The payment reader of a coffee kiosk sits sunk in the front door, in a dark surround. I need that surround.

Zero is the inner face of the door's skin, at the cut-out's centre; outward is positive.

- Skin: 1.5 mm steel, cut out to 262.6 x 176.6 mm with 32.3 mm corner radius.
- Four M4 studs behind the skin at x = ±100, y = ±98. They stand on pads 1.5 mm thick.
- Reader: centre at x = 74, y = -20. Its front housing is 56 x 104 mm and 13 mm thick. Its rear, 34 x 68 mm, goes 36 mm further in. Four M3 threads in its back, 40 x 88 mm apart.
- The reader's face should lie a few millimetres behind the surround's front, so that a blow hits the surround first.

People lean bags on it, spill on it and wipe it. No sharp edges, no visible screws. 200 a year.

Two hundred a year don't carry a mould, and folded sheet can't give the round corners. I mill it from acetal plate, which cuts cleanly, is coloured through and takes knocks and cleaner.

The body is 262 x 176 mm and leaves 0.3 mm all round in the cut-out. A 4 mm flange behind it, 274 x 212 mm, lies on the stud pads and takes the four nuts, out of sight.

The front stands 1.5 mm proud of the skin. Its outer bevel is 1.4 mm, so it ends just above the steel. The inner bevel is 3 mm.

The pocket is 16 mm deep, so a 13 mm housing on its floor lies 3 mm behind the front. The floor is 4 mm thick, with a 36 x 70 mm opening for the reader's rear and four 3.4 mm holes for screws from behind. Inner corners have a 20 mm radius, which a large cutter makes quickly. The front is milled first, then the back.

Fitted dry, it would let spills into the door. The 0.3 mm joint leads into a 1.5 mm gap between flange and skin, open except at the stud pads, and the reader lies on the floor, round an opening 1 mm wider than its rear on each side. So two beads of butyl sealant, which stays tacky and clings to acetal where silicone peels off, go on from a gun at fitting: one 3 mm thick on the flange's front, close round the body, and a thin one on the floor under the reader's edge, outside its screws. The nuts press the first to 1.5 mm high and about 4.7 mm wide, and the flange has 6 mm for it at its narrowest. The stud pads begin 1 mm from the body; soft sealant gives way there, where a cord would hold the flange off them. What comes out in front is wiped off.

The model, in OpenSCAD:

```openscad
// Reader recess.

$fn = 96;

PAD_T = 1.5;
RECESS = [262, 176, 32];
RECESS_STUDS = [200, 196];
CARD_AT = [74, -20];
CLEAR_3 = 3.4;
CLEAR_4 = 4.5;
eps = 0.01;

function corners(w, h, x = 0, y = 0) =
    [for (i = [-1, 1], j = [-1, 1]) [x + i * w / 2, y + j * h / 2]];

function span(size, middle = 0) = [middle - size / 2, middle + size / 2];

// grow widens the block evenly towards its top
module block(x, y, z, r, grow = 0) {
    hull()
        for (cx = [x[0] + r, x[1] - r], cy = [y[0] + r, y[1] - r])
            translate([cx, cy, z[0]])
                cylinder(h = z[1] - z[0], r1 = r, r2 = r + grow);
}

module holes(d, z, at) {
    for (p = at)
        translate([p[0], p[1], z[0] - eps])
            cylinder(h = z[1] - z[0] + 2 * eps, d = d);
}

CARD_SCREWS = corners(40, 88, CARD_AT[0], CARD_AT[1]);
RECESS_Z = [-17, -13, -PAD_T - 4, 3];  // back, floor of the recess, back of the rim's flange, front
RIM_BEVELS = [3, 1.4];  // inside and outside

w = RECESS[0];
h = RECESS[1];
r = RECESS[2];
back = RECESS_Z[0];
floor_z = RECESS_Z[1];
flange = RECESS_Z[2];
front = RECESS_Z[3];

difference() {
    union() {
        block(span(w + 12), span(h + 36), [flange, -PAD_T], 12);  // a bead of butyl on its front, close round the body, keeps spills out
        hull() {
            block(span(w), span(h), [back, front - RIM_BEVELS[1]], r);
            block(span(w), span(h), [front - RIM_BEVELS[1], front], r, -RIM_BEVELS[1]);
        }
    }
    block(span(w - 28), span(h - 28), [floor_z, front + eps], r - 12);
    block(span(w - 28), span(h - 28), [front - RIM_BEVELS[0], front + eps], r - 12, RIM_BEVELS[0] + eps);
    block(span(36, CARD_AT[0]), span(70, CARD_AT[1]), [back - eps, floor_z + eps], 6);
    holes(CLEAR_4, [flange, 0], corners(RECESS_STUDS[0], RECESS_STUDS[1]));
    holes(CLEAR_3, [back, floor_z], CARD_SCREWS);  // a second bead runs outside them, under the reader's edge
}
```
